A gear motor's output shaft must not rise and fall by more than a little. This ring fills most of the space between the gear on that shaft and the bush above it.

- The gear's top face is 13.5 mm above the datum, the bush's lower face 15.8 mm.
- Normally two steel shims, each 0.2 mm thick, 12 mm outside and 8.2 mm inside, lie between ring and bush. One more or one fewer corrects the sum of tolerances.
- End play to aim at: 0.2 mm.
- Shaft: 7.98 mm. The gear's press seat, 8.55 mm, ends below the gear's top.
- Only light axial load, at 470 rpm, in grease.
- Yearly need: 60,000.

The length follows from the stack: 15.8 − 13.5 − 2 x 0.2 − 0.2 = 1.7 mm. The shims take up the tolerances, so the ring can be used as it leaves the sintering furnace, without grinding or sizing.

Sintered bronze suits a plain ring in this number, and it runs quietly against steel if ring and shim slip on each other.

The bore is 8.2 mm, 0.22 over the shaft, so it drops on by hand. It stays smaller than the 8.55 mm press seat, which is no trouble because that seat ends inside the gear. The outside is 12 mm, the same as the shims, so they are supported over their whole face and cannot dish. Both faces are plain, and the ring fits either way up.

The part in CadQuery (millimetres):

```python
"""Output spacer. It is drawn standing on z = 0, which is the gear's top face, 13.5 above the datum that the heights below count from."""

import cadquery as cq

SEAM = 16
INNER_BOSS_H = 2
CEILING = SEAM - INNER_BOSS_H
END_PLAY, GEAR_PLAY = 0.2, 0.5  # of the output shaft, and of the gears on their pins
GEAR_TOP = CEILING - GEAR_PLAY
BUSH_PROUD = 0.2
SHIM_D, SHIM_BORE, SHIM_T, TOP_SHIMS = 12, 8.2, 0.2, 2  # one to three shims on top, as the gauged end play asks
UPPER_BUSH_Z = SEAM - BUSH_PROUD
OUT_SPACER_L = UPPER_BUSH_Z - END_PLAY - TOP_SHIMS * SHIM_T - GEAR_TOP
d = SHIM_D
bore = SHIM_BORE
length = OUT_SPACER_L

ring = cq.Workplane("XY").circle(d / 2).circle(bore / 2).extrude(length)

result = ring
```
